A flat rocker switch has to sit on a rounded plastic cover. Design the adapter; we need 60 a year.

Datum: the upright axis of the cover's rounded pod, at switch height; distances run outward. The pod's outside is a cone of 44.6 mm radius here, widening upward by 1.3°. Its wall is 3.6 mm thick, with a 42 mm round hole.

The switch snaps into a 2 mm panel with a cut-out 30.2 mm high and 22.2 mm wide. Its rim covers 32 × 25 mm, and its body and tabs reach 26 mm behind the panel's face. It carries mains.

A lid overhangs: its edge is 32 mm above the switch's centre and 53.5 mm out, and the adapter may not stand out past it. The cover is painted and wiped with disinfectant, under stray UV-C. Fingers press the switch inward.

The back must follow a cone while the front stays flat, and sixty a year do not pay for a mould. So it is printed face down, which puts the visible face on the printer's bed. The material is flame-retardant ABS because of the mains, painted against the UV-C.

The front is a 50 mm disc, 48 mm from the pod's axis: 3.4 mm proud of the pod at its middle and 5.5 mm inside the lid's edge. It leaves a 4 mm band round the hole, where the saddle is glued to the pod. A finger's push presses that band against the wall, so the glue is not peeled.

A 41.4 mm spigot goes through the hole with 0.3 mm round it and centres the piece. Its 38.2 mm bore just clears the cut-out's 37.5 mm diagonal, so the switch's snaps can open behind the panel, which is left 2 mm thick.

The part in OpenSCAD (millimetres):

```openscad
// Switch bezel. About the pod's axis; its saddle is bonded to the outside of the pod, and its spigot into the hole.

$fn = 240;

CARRIER_Z = 1210;
CARRIER_T = 5;
CARRIER_TOP = CARRIER_Z + CARRIER_T;
LID_TOP = 1328;
LID_T = 2.5;
LID_Z = LID_TOP - LID_T;
LID_VENT = 3;  // the air leaves over the cover's rim and under the lid's skirt, where nothing can drip in
CROWN_H = LID_Z - LID_VENT - CARRIER_TOP;
POD_R = 45.5;
POD_DRAFT = 1.3;
GLUE_FILM = 0.03;
SWITCH_Z = 1283;
BEZEL_D = 50;
BEZEL_SPIGOT_D = 41.4;
BEZEL_BORE = 38.2;
BEZEL_FRONT = 48;
BEZEL_BACK = 35;
BEZEL_PANEL = 2;
BEZEL_CHAMFER = 0.5;
ROCKER_CUT = [30.2, 22.2];

// Outside radius of a pod, z above the cover's underside.
function pod_radius(z) = POD_R - (CROWN_H - z) * tan(POD_DRAFT);

// The solid within a pod's outside, offset outward, about a point of its axis at that height above the floor.
module pod_cone(level, film) {
    reach = BEZEL_D;
    cylinder(
        h = 2 * reach,
        r1 = pod_radius(level - CARRIER_TOP - reach) + film,
        r2 = pod_radius(level - CARRIER_TOP + reach) + film,
        center = true
    );
}

// The round front, its rim chamfered, running back into the pod.
module front() {
    r = BEZEL_D / 2;
    translate([BEZEL_FRONT, 0, 0])
        rotate([0, 90, 0])
            rotate_extrude()
                polygon([
                    [0, -POD_R / 2],
                    [r, -POD_R / 2],
                    [r, -BEZEL_CHAMFER],
                    [r - BEZEL_CHAMFER, 0],
                    [0, 0]
                ]);
}

// The spigot runs forward into the panel's solid.
module spigot() {
    translate([BEZEL_BACK, 0, 0])
        rotate([0, 90, 0])
            cylinder(h = BEZEL_FRONT - BEZEL_PANEL - BEZEL_BACK, d = BEZEL_SPIGOT_D);
}

difference() {
    union() {
        difference() {
            front();
            pod_cone(SWITCH_Z, GLUE_FILM);
        }
        spigot();
    }

    // bore, blind behind the panel
    translate([BEZEL_FRONT - BEZEL_PANEL, 0, 0])
        rotate([0, -90, 0])
            cylinder(h = POD_R, d = BEZEL_BORE);

    // rocker's opening
    translate([BEZEL_FRONT, 0, 0])
        cube([4 * BEZEL_PANEL, ROCKER_CUT[1], ROCKER_CUT[0]], center = true);
}
```
